- Protects the back of a folded solar panel where it rests on a post during launch.
- Panel: honeycomb sandwich with 0.5 mm aluminium skins and no inserts at this spot.
- Post: a tip 26 mm across, with a flat of 20 mm, square to the panel. It may be up to 8 mm off centre.
- The post can be cut to leave anything from 4 to 10 mm between its tip and the panel.
- Load: 200 N of steady push, and 160 N more at launch.
- The panel lifts off once, in orbit, and must not stick or catch.
- 16 a year.

A 20 mm flat with 360 N on it presses at 1.1 MPa, and a 0.5 mm skin would pass that straight into the honeycomb. A stiff disc spreads it. At 48 mm across, the pressure under it is 360 N / 1,810 mm² = 0.2 MPa.

The width also covers misalignment. Inside the 2 mm edge chamfer there is a 44 mm flat, so the whole 26 mm tip stays on it up to 9 mm off centre. The chamfer leaves no sharp rim for the tip to catch as the panel lifts away.

I make it 6 mm thick, within the range that the post allows. It has no screw holes, because there are no inserts to screw into; the full underside is bonded to the skin. 6061 matches the skin's growth, so heat doesn't work the bond. It is parted off from turned bar and painted.

The part in CadQuery (millimetres):

```python
"""Snubber pad."""

import cadquery as cq

PAD_D = 48
PAD_H = 6

result = cq.Workplane("XY").circle(PAD_D / 2).extrude(PAD_H).faces(">Z").edges().chamfer(2)
```
